At each outer corner of a spectacle front, something must carry the temple's hinge from the lens rim's lock. Measure from the lock's upright screw. The lock's upper block has faces 1.45 mm forward and 1.45 mm outward, joined by a 1.2 mm radius; the lower block stands 0.3 mm further in and must stay free, and together they are 3.4 mm tall. The rims' outer edges are 1.15 mm inward and mustn't be touched. The hinge axis is 3.8 mm behind and 0.1 mm outward, and its fork has a flat foot 2.2 mm long that faces outward, 1.6 mm from that axis. The temple leaves at 86° to the rim's plane, and its square end stops against this part level with the hinge axis. A head pushes the temple outward with 1.4 N, 101 mm behind the hinge. 200,000 a year; brazed nickel silver yields at about 170 MPa.

One bent strip does the whole job: a short foot in front of the lock, a bend round its corner, and a leg to the rear that carries the fork on its inner face. Flat nickel silver wire, 1.4 × 3.4 mm, needs only cutting and one bend, and brazes to both neighbours.

At the bend the lever is about 107 mm, so the stress is 1.4 × 107 / (3.4 × 1.4² / 6) = 135 MPa, under the 170 MPa yield.

The 1.2 mm inside radius matches the upper block, and the 86° bend sets the temple's direction. The foot runs only 0.9 mm past the bend, which leaves it 0.5 mm short of the rims. The leg is 4 mm long: it takes the 2.2 mm foot of the fork, and its square end is the stop for the open temple.

The part in FreeCAD (millimetres):

```python
"""End piece. About the centre of its bend: the foot runs toward -X, to the rim, and the leg to the rear."""

import math

import FreeCAD as App
import Part
from FreeCAD import Vector

STRIP_T, STRIP_H, STRIP_R, END_BEND = 1.4, 3.4, 1.2, 86
END_FOOT, END_LEG = 0.9, 4  # the foot ends short of both rims

outer = STRIP_R + STRIP_T


def on_bend(radius, turn):
    """Point on the bend, turn degrees on from the foot."""
    angle = math.radians(turn - 90)
    return Vector(radius * math.cos(angle), radius * math.sin(angle), -STRIP_H / 2)


foot = Vector(-END_FOOT, 0, 0)
leg = Vector(math.cos(math.radians(END_BEND)), math.sin(math.radians(END_BEND)), 0) * END_LEG

outer_start, outer_end = on_bend(outer, 0), on_bend(outer, END_BEND)
inner_start, inner_end = on_bend(STRIP_R, 0), on_bend(STRIP_R, END_BEND)

profile = Part.Wire([
    Part.LineSegment(outer_start + foot, outer_start).toShape(),
    Part.Arc(outer_start, on_bend(outer, END_BEND / 2), outer_end).toShape(),
    Part.LineSegment(outer_end, outer_end + leg).toShape(),
    Part.LineSegment(outer_end + leg, inner_end + leg).toShape(),
    Part.LineSegment(inner_end + leg, inner_end).toShape(),
    Part.Arc(inner_end, on_bend(STRIP_R, END_BEND / 2), inner_start).toShape(),
    Part.LineSegment(inner_start, inner_start + foot).toShape(),
    Part.LineSegment(inner_start + foot, outer_start + foot).toShape(),
])
end = Part.Face(profile).extrude(Vector(0, 0, STRIP_H))

result = end
Part.show(result)
```
